A plasma asher's vacuum chamber needs two small connections in its rear wall: one lets in the process gas, the other carries the pressure gauges. One part serves both.

The wall is 6061 plate, 20 mm thick. From its outer face, our datum, each place has a counterbore of 20.1 mm, 5 mm deep, and a 12.1 mm hole through the rest. The pipework meets the part 30 mm outside the datum with a KF16 flange (outside 30 mm, centring recess 17.2 mm), held by a standard clamp.

The gas pipe has a 4.6 mm bore. The gauges weigh about 0.8 kg, centred 95 mm beyond the flange face. The chamber is pumped to 0.05 mbar and burns oxygen plasma; its wall reaches about 70 °C. The joint must be leak-tight, with no crevice open to the chamber. We build 30 machines a year, so 60 pieces.

A leak-tight joint without a crevice on the chamber side means a weld on that side. So the stub is turned from 6061, like the plate, and a 12 mm neck runs right through the wall to end flush with its inner face, where it is welded.

Its 20 mm body enters the counterbore by 5 mm and stops on a shoulder, which sets the flange face at 30 mm. The flange has the standard KF16 rim, recess and 15 degree back.

The bore starts at 16 mm and narrows through a cone to 8 mm. It has to narrow before the shoulder, because the neck is slimmer than the 16 mm bore. At 8 mm it still has three times the area of the 4.6 mm gas pipe, and leaves the neck a 2 mm wall.

If the neck alone carried the gauges, it would see 8 N x 145 mm / 136 mm³ = 8.5 MPa at the weld, which is little even for aluminium softened by welding.

CAD program (build123d, mm):

```python
"""Port stub. The flange face lies on z = 0 and the neck points to +z; the wall's outer face is at z = 30, its inner face at z = 50."""

import math
from build123d import *

REAR_T = 20
PORT_D = 8
STUB_L = 30
STUB_SEAT = 5
STUB_WALL = 2
KF = {16: (30, 17.2, 20, 16), 40: (55, 41.2, 44.5, 40)}
KF_TAPER = math.tan(math.radians(15))


def turned(profile, on=Plane.XY, mode=Mode.ADD):
    """A closed profile of (radius, z), revolved about the plane's normal."""
    with BuildSketch(mode=Mode.PRIVATE) as outline:
        Polygon(*profile, align=None)
    revolve(Plane(on.origin, on.x_dir, -on.y_dir) * outline.sketch, Axis(on.origin, on.z_dir), mode=mode)


def kf_port(size, long, on=Plane.XY):
    """A KF flange with its face on the plane, and its tube up to long."""
    outside, recess, tube, bore = (d / 2 for d in KF[size])
    turned([(bore, 2.5), (recess, 2.5), (recess, 0), (outside, 0), (outside, 3), (tube, 3 + KF_TAPER * (outside - tube)), (tube, long), (bore, long)], on)


size = 16
bore = PORT_D

wide, r, step, seat, end = KF[size][3] / 2, bore / 2, STUB_L - STUB_SEAT, STUB_L + STUB_SEAT, STUB_L + REAR_T
with BuildPart() as stub:
    kf_port(size, seat)
    turned([(wide, step - wide + r), (wide, seat), (r + STUB_WALL, seat), (r + STUB_WALL, end), (r, end), (r, step)])

result = stub.part
```
